A servomotor's rotor needs a ring at the front of its core from which metal can be drilled to balance it, and which also stops the core and its magnets endwise. It sits on a shaft step 21.06 mm in diameter and 3 mm long, between a 25 mm collar and the core, and reaches that step over a 20.06 mm seat; the magnets end against it between radii of 20.2 and 23.2 mm. The rotor turns at 3,000 rpm in a 48 mm bore and reaches about 100 °C, and 600 rings are made a year.

The ring must not slip on its step when hot. Aluminium grows about 0.02 mm more than steel on this diameter at 80 K above the room, so the bore is 21 mm, 0.06 tight, and most of the grip remains.

That fit stresses the bore: about 150 MPa of hoop tension and 100 of pressure, together some 250 MPa. This is close to the yield of 6061, so the ring is 7075-T6. Aluminium also drills easily for balancing and, unlike steel, doesn't short the magnets' flux.

It is 46 mm across, which covers nearly all of the magnets' 3 mm thickness and stays 1 mm clear of the stator's bore. It is 3 mm thick, to fill the step. A 21 mm bore passes the 20.06 seat freely, so pressing starts only at the step, with a 0.5 mm chamfer to lead in. A plain ring like this is turned from bar.

The part in FreeCAD (millimetres):

```python
"""Front balancing disc. Pressed on over no more than its own width; it is drawn without the holes that balancing leaves"""

import FreeCAD as App
import Part
from FreeCAD import Vector

LEAD = 0.5  # lead-in chamfers
DISC_D = 46
DISC_T = 3
FRONT_DISC_BORE = 21


def half_section(points):
    """The face to revolve about Z, from (diameter, z) points."""
    corners = [Vector(d / 2, 0, z) for d, z in points]
    return Part.Face(Part.makePolygon(corners + corners[:1]))


def bore_with_leads(d, length):
    return [(d + 2 * LEAD, length), (d, length - LEAD), (d, LEAD), (d + 2 * LEAD, 0)]


bore = FRONT_DISC_BORE

section = half_section([(DISC_D, 0), (DISC_D, DISC_T), *bore_with_leads(bore, DISC_T)])

result = section.revolve(Vector(0, 0, 0), Vector(0, 0, 1), 360)
Part.show(result)
```
